- The load surface of a carrier robot, and the lid of its body, which is 580 × 610 mm with corners of 20 mm radius. Coordinates from the centre: x across, y rearward.
- A lifting plate below carries it. It has M6 threads at (±235, ±248) and on two 50 mm squares centred at (±122, −103), where load mounts are screwed down through the deck. At the front and rear its arms leave about 340 mm free between them, and at the sides 472 mm.
- Angle-shaped finger guards, 3.2 mm aluminium with a 25.4 mm flange and a 76.2 mm leg pointing down, hang under the edges on M4 screws with nuts: at x ±275 with y 0 and ±250, and at y ±290 with x 0 and ±240.
- When the deck is down, a pinch strip that stops the lift lies 1.5 mm under its edge, all round.
- Load: 1,000 N, also at (0, −250).
- Trays slide across it, so nothing but the mounts may stand proud.
- 50 a year.

The hard case is 1,000 N at a side edge, midway between two arms. Over 472 mm it bends the plate with 118 N m. A strip 130 mm wide and 9.53 mm thick sees 60 MPa and, alone, sags by about 3.4 mm. 6061-T6 yields at 240, so sag decides, and the plate alone would press the pinch strip. The guard under the edge prevents that. Its second moment of area is 190,000 mm⁴, against 9,400 for the plate's strip, and between its end screws, 500 mm apart beside the arms, it would carry the whole load with 0.2 mm of sag. So the deck must not be loaded without its guards. At the front edge, over 340 mm, the plate alone sags by about 1.3 mm.

The thickness also hides the screws. The four M6 heads sit in counterbores 12 mm across and 6.2 deep, with 3.3 mm of plate under them. The twelve M4 screws for the guards are countersunk to 9 mm. The eight holes for the load mounts are plain, 6.6 mm.

The outline is the body's own, laser-cut. The router then chamfers both faces by 0.3 mm, because hands and trays meet these edges, and cuts the counterbores. The remaining holes are drilled in a jig, and the plate is anodised.

The model, in CadQuery:

```python
"""Deck."""

import cadquery as cq

DECK_T = 9.53
CLEAR = {3: 3.4, 4: 4.5, 5: 5.5, 6: 6.6, 8: 9, 10: 11}
EDGE_BREAK = 0.3  # chamfer on the outline and on the counterbores' mouths
PROFILE = 30
CORNER_R = 20
HALF = PROFILE / 2
END_RAIL, SIDE_RAIL = 520, 550
INNER_X, INNER_Y = END_RAIL / 2, SIDE_RAIL / 2
RAIL_X, RAIL_Y = INNER_X + HALF, INNER_Y + HALF
FRAME_X, FRAME_Y = INNER_X + PROFILE, INNER_Y + PROFILE
DECK_SCREW_X, DECK_SCREW_Y, SINK_D, DECK_BORE_X, DECK_BORE_Y, DECK_BORE_D, DECK_BORE = 240, 250, 9, 235, 248, 12, 6.2
BLOCK_HOLES = 50
BLOCK_X, BLOCK_Y = 122, -103
SIDES = (-1, 1)


def grid(dx, dy, x=0, y=0):
    """The four corners of a rectangle about (x, y)."""
    return [(x + i * dx / 2, y + j * dy / 2) for i in SIDES for j in SIDES]


def break_edges(part):
    """Chamfers the outline on both faces; the holes are cut afterwards."""
    return part.faces("|Z").edges().chamfer(EDGE_BREAK)


DECK_SCREWS = grid(2 * DECK_BORE_X, 2 * DECK_BORE_Y)
SKIRT_SCREWS = [(k * DECK_SCREW_X, s * RAIL_Y) for s in SIDES for k in (-1, 0, 1)] + [(s * RAIL_X, k * DECK_SCREW_Y) for s in SIDES for k in (-1, 0, 1)]
BLOCK_SCREWS = [p for s in SIDES for p in grid(BLOCK_HOLES, BLOCK_HOLES, s * BLOCK_X, BLOCK_Y)]

part = (
    cq.Workplane("XY")
    .rect(2 * FRAME_X, 2 * FRAME_Y)
    .extrude(DECK_T)
    .edges("|Z")
    .fillet(CORNER_R)
)
part = break_edges(part)
part = (
    part.faces(">Z")
    .workplane(origin=(0, 0, DECK_T))
    .pushPoints(BLOCK_SCREWS)
    .hole(CLEAR[6])
    .faces(">Z")
    .workplane(origin=(0, 0, DECK_T))
    .pushPoints(DECK_SCREWS)
    .cboreHole(CLEAR[6], DECK_BORE_D, DECK_BORE)
)
# on the top face the radii are, in order: block screws, counterbores, corners
part = part.faces(">Z").edges(cq.selectors.RadiusNthSelector(1)).chamfer(EDGE_BREAK)
part = (
    part.faces(">Z")
    .workplane(origin=(0, 0, DECK_T))
    .pushPoints(SKIRT_SCREWS)
    .cskHole(CLEAR[4], SINK_D, 90)
)

result = part
```
